The landing legs of a 37 kg spraying drone splay outward and would spread on a hard landing. One straight bar ties the left leg to the right one, at the front and again at the rear, so 1,000 bars a year.

Datum: midway between the legs, at the bar's height. The legs' axes cross there at ±267.4 mm; each leg is 18 mm in diameter and leans inward 22.5° going up. The bar ends in split clamp fittings with an 18 mm round seat, which reaches 44 mm inward from the leg's axis. An M3 bolt passes level through fitting and bar, 24 mm from the leg's axis. The bar must not touch the leg.

A leg takes 544 N at the foot, 196 mm outboard of its top. The bar holds it 363 mm below the top, so it sees 544 x 196 / 363 = 294 N of pull. Wet grass, mud and pesticide; every gram costs flight time.

A pull of 294 N is little for any metal bar, so weight and the bolt holes decide. I take 18 mm aluminium tube with a 1 mm wall. It fills the clamps' round seats without machining.

At the bolt holes 47 mm² is left, so the pull makes 6 MPa. The bolt bears on two walls: 294 / (2 x 3 x 1) = 49 MPa, still low for 6061-T6. The bar weighs about 73 g.

It is 506.9 mm long. Each end then stops 14 mm from the leg's axis and lies 30 mm deep in the fitting. Because the leg leans inward, the bar's upper edge comes closest to it, with 0.5 mm left. The 3.1 mm cross holes sit 10 mm from the ends, which leaves enough metal behind the bolt.

The shop saws the tube, drills both holes in the same direction and anodises it. There is no bend, flattened end or weld, so a bent bar is replaced with a cut and drilled length.

The model, in build123d:

```python
"""Crossbar. z runs along the bar from one end, so the datum midway between the legs lies at z = 253.4. The bolts run along x, which is level on the drone."""

import math
from build123d import *

GEAR_D = 18
GEAR_BORE = 16
SKID_X = 313
SPLAY = 22.5
FOAM_D = 28
SKID_Z = FOAM_D / 2
BRACE_Z, BRACE_GAP = 124, 14
TEE_CROSS_AT = 24
UP = (Align.CENTER, Align.CENTER, Align.MIN)
CUT = Mode.SUBTRACT


def tan(degrees):
    return math.tan(math.radians(degrees))


def rod(d, a, b, mode=Mode.ADD):
    """A cylinder, or with CUT a hole, from a to b."""
    way = Vector(b) - Vector(a)
    with Locations(Plane(a, z_dir=way)):
        Cylinder(d / 2, way.length, align=UP, mode=mode)


def tube(d, bore, length):
    with BuildPart() as p:
        Cylinder(d / 2, length, align=UP)
        Cylinder(bore / 2, length, align=UP, mode=CUT)
    return p.part


BRACE_L = 2 * (SKID_X - (BRACE_Z - SKID_Z) * tan(SPLAY) - BRACE_GAP)
BRACE_HOLES = [(z, (1, 0, 0)) for z in (TEE_CROSS_AT - BRACE_GAP, BRACE_L + BRACE_GAP - TEE_CROSS_AT)]
length = BRACE_L
holes = BRACE_HOLES
bore = GEAR_BORE

with BuildPart() as p:
    add(tube(GEAR_D, bore, length))
    for z, way in holes:
        rod(3.1, Vector(0, 0, z) - Vector(way) * GEAR_D, Vector(0, 0, z) + Vector(way) * GEAR_D, CUT)

result = p.part
```
